- Stands between an air filter and two UV-C lamps: it keeps most of the light off the filter, lets the air by, and stops the filter from lifting.
- Datum: the chamber's floor, middle and front wall. Inside, the chamber is 202 mm wide, 252 mm long and 165 mm high.
- Filter: 198 mm wide, 250 mm long, top at 46 mm, 0.38 kg; it slides in from the rear. Its pull loop, 80 mm wide and in the middle of its rear end, rises to 66 mm. The fan pulls it up with at most 360 Pa.
- Air, 120 m³/h, should reach the lamps at their holders, by the front wall. A second baffle over the lamps, its top 135 mm above the floor, leaves 45 mm open by the rear wall, where the air goes on to the fan.
- Lamp clips stand 71 mm above the floor, 205 mm from the front wall, ±50 mm sideways; each has two 2.9 mm screws from below, 24 mm apart.
- Side walls: 3.9 mm holes 59 mm up, 71 and 181 mm from the front.
- Constant UV-C. One in each robot, 60 a year.

Three jobs fit in one bent channel of 1.5 mm 5052, which UV-C doesn't harm. Its flat top lies at the clips' height, 71 mm, and carries them on four 3.4 mm holes.

It is 206.6 mm long and stands at the rear, so a gap of 45 mm stays open by the front wall. Through 45 x 202 mm, 120 m³/h flows at 3.7 m/s, a dynamic pressure of only 8 Pa. The tightest way is under the channel, 23.5 x 199 mm between the filter and the flat top: there about 100 m³/h runs forward at 5.9 m/s, or 21 Pa, still little beside the fan's 360 Pa. The air then has the lamps' whole length ahead of it.

The sides go down 23.5 mm and turn inward as 10 mm lips. They end 1.5 mm above the filter: enough to slide it in, and little for it to rise. Suction on the filter is 360 Pa x 0.0495 m² = 18 N, less 4 N of weight, and two lips over 200 mm long bear that easily.

Outside it measures 201.6 ±0.3 mm, for folding can miss by that much. A width of 201.9 mm would leave 0.1 mm of play, and a channel folded 0.3 mm too wide would jam between the walls. At 201.6 mm the widest still has 0.1 mm to spare, and the screws draw the thin walls in to a narrower one, by 0.35 mm a side at most. Screws from outside cut their own threads in its 2.8 mm holes, so no nut is needed in there.

The part in CadQuery (millimetres):

```python
"""Baffle. Its lips hold the filter down against the fan's pull, and it carries the lamps' clips.

The part's origin is on its flat top, 71 above the chamber's floor and 126 behind its front wall; y points to the rear.
The constants are in the robot's coordinates, where the chamber's floor is at z = 325 and its front wall at y = -105.
"""

import cadquery as cq

SIDES = (-1, 1)
CLEAR = {3: 3.4, 4: 4.5, 5: 5.5, 6: 6.6, 10: 10.5}
PILOT = {2.2: 1.7, 2.9: 2.3, 3.5: 2.8}
DUCT_X = 101
DUCT_Y = (-105, 147)
DUCT_T = 1.5
DUCT_MID = sum(DUCT_Y) / 2
BAFFLE, BAFFLE_LIP, BAFFLE_GAP, BAFFLE_SCREW = (207, 23.5), 10, 45, (55, 12)  # the lips lie 1.5 over the filter
LAMP_X = 50
CLIP_Y = 100

BAFFLE_SCREWS = [(k * BAFFLE_SCREW[0], -BAFFLE_SCREW[1]) for k in SIDES]
CLIP_SCREWS = [(s * LAMP_X + k * 12, CLIP_Y - DUCT_MID) for s in SIDES for k in SIDES]


def baffle(lip):
    """A channel that keeps the lamps' light in, with lips turned inward."""
    half, (long, deep) = DUCT_X - 0.2, BAFFLE  # folded 0.3 too wide, it still goes in between the walls
    length = long - 0.4
    bottom = cq.Workplane("XY", origin=(0, BAFFLE_GAP / 2, -deep))
    outside = bottom.box(2 * half, length, deep, centered=(True, True, False)).edges("|Y").fillet(2 * DUCT_T)
    inside = (
        bottom.workplane(offset=DUCT_T)
        .box(2 * (half - DUCT_T), length, deep - 2 * DUCT_T, centered=(True, True, False))
        .edges("|Y")
        .fillet(DUCT_T)
    )
    opening = bottom.rect(2 * (half - lip), length).extrude(deep / 2)
    screws = cq.Workplane("YZ").pushPoints(BAFFLE_SCREWS).circle(PILOT[3.5] / 2).extrude(DUCT_X + 5, both=True)
    return outside.cut(inside).cut(opening).cut(screws)


clip_holes = cq.Workplane("XY").pushPoints(CLIP_SCREWS).circle(CLEAR[3] / 2).extrude(3, both=True)

result = baffle(BAFFLE_LIP).cut(clip_holes)
```
